The left wheel of a robot vacuum hangs on a swinging gear case. This part closes the greased case and holds the pins by which it swings. Datum: wheel axis, x toward the motor, z inward from the case's outer face; mm.

- Case rim at z 16.6: round-ended, centres (0, 0) and (45, 0), outer radius 13.4, inner 11.9
- 2.2 mm screws at (25, ±15.4) and (−15.4, 0)
- Gear pins Ø2, fast in the case: (34.0, 2.45) and (23.9, −2.45) end at z 16.6, (13.8, 2.45) at z 17.6; their gears end at z 8.6, 11.8 and 16.3
- Wheel's gear Ø21.1 on the wheel axis, up to z 16.3; its axle ends at z 16.4
- Pivot pin Ø4 at (37.5, −17)
- Spring pin Ø3 at (40, 15.5), pulled with 4 N at z 32; its tip is held in the case at z 1.4
- Fixed wall, leaning by 0.6°: with the wheel up, it lies at z 20.8 by the pivot and z 20.5 by the spring pin. That pin passes through a window in it, whose edges stop the swing with the wheel up and down
- Wheel load 8 N, on a lever of 41 mm about the pivot
- 300,000 a year

The spring pulls outside the case, so its pin levers on this part: 4 N at z 32, against a tip held at z 1.4, puts about 7 N on the cover's hole. With the wheel up, the pin also bears on the window's edge: (8 N × 41 mm − 4 N × 32 mm) / 29 mm gives 7 N at z 21, which puts another 8 N on the hole, the same way. The 15 N in all press on 3 × 3.5 mm with 1.4 MPa. That is light enough for moulded ABS.

The plate is 1.6 mm thick. Two short arms reach out to the pivot and the spring pin, where bosses lengthen the press fits to 4 and 3.5 mm. The pivot's boss ends 0.2 mm from the fixed wall and serves as thrust face; the other stays 0.4 mm clear, since the wall leans toward it.

The pivot pin locates the cover. The three gear pins therefore only slip into holes of 2.12 mm, since five tight pins would fight each other. Bosses reach down to 0.15 mm above each gear, which supports the pins' far ends and keeps the gears in place. A lip 0.7 mm deep inside the rim holds back the grease; there is no other seal.

The model, in CadQuery:

```python
"""Left arm cover."""

import math
import cadquery as cq

THIN = 1.6
DRAFT = 0.6  # degrees
SMALL_CLEAR = 2.5
SMALL_BOSS = 5.4
MODULE = 0.5
PINION_TEETH = 12
WHEEL_TEETH = 33
FIRST_GEAR, GEAR_STEP, GEAR_FACE = 2.4, 3.2, 2.6  # each stage lies one step higher than the one before
LAST_MODULE, LAST_PINION, LAST_WHEEL, LAST_Z = 0.8, 10, 25, (11.7, 16.3)  # the wheel's last stage is coarser and wider
CASE_R, LUG_V, PIN_START = 13.6, 15.4, 0.6
PITCH = MODULE * (PINION_TEETH + WHEEL_TEETH) / 2
ZIGZAG = 2.45  # the wheel unit's pins stand to either side of its middle, which leaves room for the last stage
LAST_U, ZIGZAG_U = math.sqrt((LAST_MODULE * (LAST_PINION + LAST_WHEEL) / 2) ** 2 - ZIGZAG**2), math.sqrt(PITCH**2 - 4 * ZIGZAG**2)
WHEEL_UNIT = dict(motor=LAST_U + 2 * ZIGZAG_U + math.sqrt(PITCH**2 - ZIGZAG**2), gears=[(LAST_U + (2 - k) * ZIGZAG_U, ZIGZAG * (-1) ** k, k) for k in range(3)],
                  top=16.6, pin=16, lugs=[(25, LUG_V), (25, -LUG_V), (-LUG_V, 0)])
CASE_X = 68
ARM_PIVOT, ARM_HORN = (37.5, -17), (40, 15.5)  # on the gear case
POD_X = 45.5
PIVOT_PIN = (4, -41.8, 25.3)
HORN_PIN = (3, 0, 36)


def lean(height):
    """What the draft takes off a side over that height."""
    return height * math.tan(math.radians(DRAFT))


def discs(d, spots, z0, z1):
    return cq.Workplane("XY", origin=(0, 0, z0)).pushPoints(spots).circle(d / 2).extrude(z1 - z0)


def bar(a, b, width, z0, z1):
    """A round-ended bar from a to b."""
    du, dv = b[0] - a[0], b[1] - a[1]
    return (
        cq.Workplane("XY", origin=((a[0] + b[0]) / 2, (a[1] + b[1]) / 2, z0))
        .slot2D(math.hypot(du, dv) + width, width, math.degrees(math.atan2(dv, du)))
        .extrude(z1 - z0)
    )


def boss(d, spot, z0, z1):
    """A round boss from z0 to z1; it narrows by the draft toward z1."""
    plane = cq.Plane((spot[0], spot[1], z0), (1, 0, 0), (0, 0, 1 if z1 > z0 else -1))
    return cq.Workplane(plane).circle(d / 2).extrude(abs(z1 - z0), taper=DRAFT)


def stage_z(stage):
    return FIRST_GEAR + GEAR_STEP * stage


def pin_start(stage):
    """The third pin stands higher, since its gear reaches up to the cover."""
    return PIN_START + (stage == 2)


def case_plan(unit, grow, z0, z1):
    return bar((0, 0), (unit["motor"], 0), 2 * (CASE_R + grow), z0, z1)


def gear_cover(unit, pin_hole=1.97):
    top = unit["top"]
    cover = case_plan(unit, -lean(top), top, top + THIN).union(discs(SMALL_BOSS, unit["lugs"], top, top + THIN))
    lip = case_plan(unit, -1.8, top - 0.7, top).cut(case_plan(unit, -2.8, top - 0.7, top))
    cover = cover.union(lip)  # the lip that keeps the grease in
    for u, v, stage in unit["gears"]:
        reach = LAST_Z[1] - stage_z(2) if stage == 2 else GEAR_STEP + GEAR_FACE + 0.4
        cover = cover.union(boss(4.6, (u, v), top, stage_z(stage) + reach + 0.15))
        cover = cover.cut(discs(pin_hole, [(u, v)], 0, pin_start(stage) + unit["pin"] + 0.05))
    return cover.cut(discs(SMALL_CLEAR, unit["lugs"], top, top + THIN))


def make_left_arm_cover():
    """The pivot pin locates it and the spring pin (HORN) clocks it; the gear pins, which are fast in the case, slip into it."""
    top = WHEEL_UNIT["top"]
    cover = (
        gear_cover(WHEEL_UNIT, pin_hole=2.12)
        .union(bar(ARM_PIVOT, (ARM_PIVOT[0], 3 - CASE_R), 8.2, top, top + THIN))
        .union(bar(ARM_HORN, (ARM_HORN[0], CASE_R - 3), 6.4, top, top + THIN))
        .union(boss(7.4, ARM_PIVOT, top + THIN, CASE_X - POD_X - THIN - 0.3))  # thrust face
        .union(boss(6, ARM_HORN, top + THIN, CASE_X - POD_X - THIN - 0.8))
    )
    for place, pin in ((ARM_PIVOT, PIVOT_PIN), (ARM_HORN, HORN_PIN)):
        cover = cover.cut(discs(pin[0] - 0.04, [place], top, CASE_X))
    return cover


result = make_left_arm_cover()
```
